Carries the on and off marks beside the handle of a cabinet switch. Datum: centre of the whole housing, 75 x 109.5, seen from above, at the height of its flat top, in mm.

- Flat area: x ±36, y -21 to 53.
- Handle axis at (0, 22). Its hub, radius 22, turns 1 mm above the surface.
- The handle's pointer faces +y at on and -x at off.
- A sprung ball rolls on the surface at radius 13 from the axis, between seats 7 mm across at (0, 35) and (13, 22).
- A lock pin sweeps the quarter from -y to +x at radius 25 from the axis. Its groove lies at x above 20, y 17 to 27.
- Two screw wells, 7.6 mm across, at (±27, 44.5) should be hidden.
- Indoor use, wiped now and then. 30,000 a year.

The pointer needs a mark on two sides only, and the ball and lock pin use the right-hand side. That gives an L: one leg along +y for on, one along -x for off.

- The upper leg runs the full 69 mm width, so it also covers both screw wells.
- Its inner edge is at y 39, which is 0.5 mm clear of the ball seat at (0, 35). It drops to y 35 on the right, beyond the seat.
- The left leg ends at x -13 and y -16, outside the sweep of the lock pin.

Polyester film 0.2 mm thick leaves 0.8 mm under the turning hub. It is self-adhesive and cut with a steel-rule die. The three corners at the housing's edges have a 5 mm radius; the two at the inner ends of the legs have 0.5 mm.

The model, in build123d:

```python
"""Position label."""

from build123d import *

LABEL_T = 0.2
LABEL_W = 69


def outline(*corners, mode=Mode.ADD):
    """A polygon in the open sketch; a corner's third number is its radius."""
    with BuildSketch() as shape:
        Polygon(*[c[:2] for c in corners], align=None)
        for x, y, r in (c for c in corners if len(c) == 3):
            fillet(shape.vertices().sort_by_distance((x, y, 0))[0], r)
    face = shape.face()
    add(face if face.normal_at().Z > 0 else -face, mode=mode)


half = LABEL_W / 2
with BuildPart() as label:
    with BuildSketch():
        outline((-half, -16, 5), (-13, -16, 0.5), (-13, 39, 3), (10, 39, 3), (14, 35, 3), (half, 35, 0.5), (half, 52.5, 5), (-half, 52.5, 5))
    extrude(amount=LABEL_T)

result = label.part
```
